Carrier for a sorting machine's control gear, upright in a closed bay and wired on the bench before it goes in.

Datum: x from the partition at the left, z from the top of the floor members, both on the carrier's front face.

- Room: x 0 to 926, z 0 to 410. Keep at least 40 mm free at the right for leads.
- DIN rails centred at (296, 310) and (606, 100), screws ±230 mm. Duct at (466, 205), screws ±370 mm. Servo drive at (296, 98), screws ±72 mm in height. All M5, driven from the front.
- Three boards centred at x 601, 711 and 821, z 310, hole pattern 90 × 60 mm. Earth stud M4 at (856, 150).
- Cross members overhead at z 410, centred at x 386 and 816. The partition takes screws at z 50 and 200. All lie 18 mm behind the front face.
- Gear weighs about 7 kg and must be earthed through the carrier. 30 a year.

Earthing decides the material: galvanised DX51D conducts at every screw without scraping off paint, and it needs no finish afterwards. The plate is 1.5 mm sheet, laser cut and folded.

It measures 878 × 400 mm and starts at the partition, so 48 mm stay free on the right for leads. All four edges fold back 30 mm. That stiffens the thin sheet and gives the faces to hang it by. The top flange lies against the cross members at z 410 and has two holes slotted by 6 mm along x, because the left flange already fixes the plate against the partition.

The gear's screw holes are 6.4 mm for M5 clinch nuts, so all of it is fitted from the front. The boards get twelve 4.2 mm holes for pressed standoffs, and the earth stud a 4 mm hole. All of them come from the same laser cut, so the fitters mark out nothing.

The model, in CadQuery:

```python
"""Mounting plate, in the machine's coordinates: the brief's x 0 is x 584 here and its z 0 is z 130.
The front face is y = -150 and looks toward -y."""

import cadquery as cq

P = 40
Z_MID = 560
X_MID = 563
DECK_RAILS = (X_MID, 970, 1400)
PANEL_T = 1
BAY_Y, BAY_X, BAY_Z, BAY_T, BAY_FLANGE = -150, (X_MID + P / 2 + PANEL_T, 1462), (140, Z_MID - P / 2), 1.5, 30
BAY_SCREW_Y, BAY_SIDE_SCREWS = BAY_Y + 18, (180, 330)
DIN_RAILS = [(880, 440), (1190, 230)]
DIN_SCREW = 230
DUCT_AT = (1050, 335)
DUCT_SCREW = 370
BOARD_HOLES = (90, 60)
BOARD_X = (1185, 1295, 1405)
BOARD_Z = 440
SERVO_DRIVE_AT, SERVO_DRIVE_SCREW, EARTH_AT = (880, 228), 72, (1440, 280)


def corners(across, along, centre=(0, 0)):
    return [(centre[0] + i * across / 2, centre[1] + j * along / 2) for i in (-1, 1) for j in (-1, 1)]


def channel(plane, w, length, depth, t):
    """A sheet with two opposite edges folded up, w x depth outside, with an inside radius of one thickness."""
    return (
        plane.moveTo(-w / 2, depth)
        .vLineTo(2 * t)
        .tangentArcPoint((2 * t, -2 * t))
        .hLineTo(w / 2 - 2 * t)
        .tangentArcPoint((2 * t, 2 * t))
        .vLineTo(depth)
        .hLine(-t)
        .vLineTo(2 * t)
        .tangentArcPoint((-t, -t))
        .hLineTo(-w / 2 + 2 * t)
        .tangentArcPoint((-t, t))
        .vLineTo(depth)
        .close()
        .extrude(length / 2, both=True)
    )


def pan(w, h, depth, t, origin):
    """A sheet with all four edges folded up, w x h x depth outside, its corners open."""
    sides = channel(cq.Workplane("XY", origin=origin), w, h - 4 * t, depth, t)
    ends = channel(cq.Workplane("ZY", origin=origin), h, w - 4 * t, depth, t)
    return sides.union(ends)


def holes(plane, points, d):
    """Cutters for round holes, to both sides of a plane."""
    return plane.pushPoints(points).circle(d / 2).extrude(BAY_T, both=True)


BAY_FACE = cq.Workplane("XZ", origin=(0, BAY_Y, 0))
DIN_SCREWS = [(x + side * DIN_SCREW, z) for x, z in DIN_RAILS for side in (-1, 1)]
DUCT_SCREWS = [(DUCT_AT[0] + side * DUCT_SCREW, DUCT_AT[1]) for side in (-1, 1)]
DRIVE_SCREWS = [(SERVO_DRIVE_AT[0], SERVO_DRIVE_AT[1] + side * SERVO_DRIVE_SCREW) for side in (-1, 1)]
BOARD_SCREWS = [at for x in BOARD_X for at in corners(*BOARD_HOLES, (x, BOARD_Z))]

deck_slots = (
    cq.Workplane("XY", origin=(0, 0, BAY_Z[1]))
    .pushPoints([(x, BAY_SCREW_Y) for x in DECK_RAILS[1:]])
    .slot2D(6.5 + 6, 6.5)
    .extrude(BAY_T, both=True)
)
side_face = cq.Workplane("YZ", origin=(BAY_X[0], 0, 0))

plate = (
    pan(BAY_X[1] - BAY_X[0], BAY_Z[1] - BAY_Z[0], BAY_FLANGE, BAY_T, (sum(BAY_X) / 2, BAY_Y, sum(BAY_Z) / 2))
    .cut(holes(BAY_FACE, DIN_SCREWS + DUCT_SCREWS + DRIVE_SCREWS, 6.4))
    .cut(holes(BAY_FACE, BOARD_SCREWS, 4.2))
    .cut(holes(BAY_FACE, [EARTH_AT], 4))
    .cut(deck_slots)
    .cut(holes(side_face, [(BAY_SCREW_Y, z) for z in BAY_SIDE_SCREWS], 6.4))
)

result = plate
```
